- Stops a robot's wheel axle from sliding endwise in its bearings, while it turns.
- Axle: plain steel, 4 mm, pushed through by hand after the clips are laid in place.
- Two clips share a pocket 10.6 mm long in each of two bearing blocks. Measured from the axle, the pocket has 4.1 mm of radius; the end walls hold the axle in 4.2 mm eyes.
- Side thrust: 6.3 N at most on an axle, shared by its four clips.
- Dry, indoors; the grip must last for years.
- 80,000 a year.

Each clip has to hold 6.3 / 4 = 1.6 N along the axle, yet let a hand push the axle through. A slit sleeve does both with no second piece.

Acetal keeps its spring better than most plastics, and slides well against the pocket's wall. The bore is moulded at 3.8 mm, so the axle spreads it by 0.2 mm. With a wall of 1.6 mm that bends the sleeve by about 1.1 %, which acetal can hold for years with some loss of grip. A smaller spread would come near the scatter of the moulding.

At 5 mm long, two clips fill the pocket with 0.6 mm to spare. The outside is 7 mm, about 0.5 mm clear of the pocket when spread. Chamfers of 0.3 mm lead the axle in. How much grip remains after creep is to be tested.

CAD program (build123d, mm):

```python
"""Axle clip. Slit sleeve that springs onto the axle."""

from build123d import *

UP = (Align.CENTER, Align.CENTER, Align.MIN)
CLIP_D, CLIP_BORE, CLIP_L, CLIP_GAP = 7, 3.8, 5, 1  # as moulded, before the axle spreads it


def ring_of(outer, bore, length, edge):
    with BuildPart() as ring:
        Cylinder(outer / 2, length, align=UP)
        Cylinder(bore / 2, length, align=UP, mode=Mode.SUBTRACT)
        chamfer(ring.edges().filter_by(GeomType.CIRCLE), edge)
    return ring.part


with BuildPart() as clip:
    add(ring_of(CLIP_D, CLIP_BORE, CLIP_L, 0.3))
    Box(CLIP_D, CLIP_GAP, CLIP_L, align=(Align.MIN, Align.CENTER, Align.MIN), mode=Mode.SUBTRACT)

result = clip.part
```
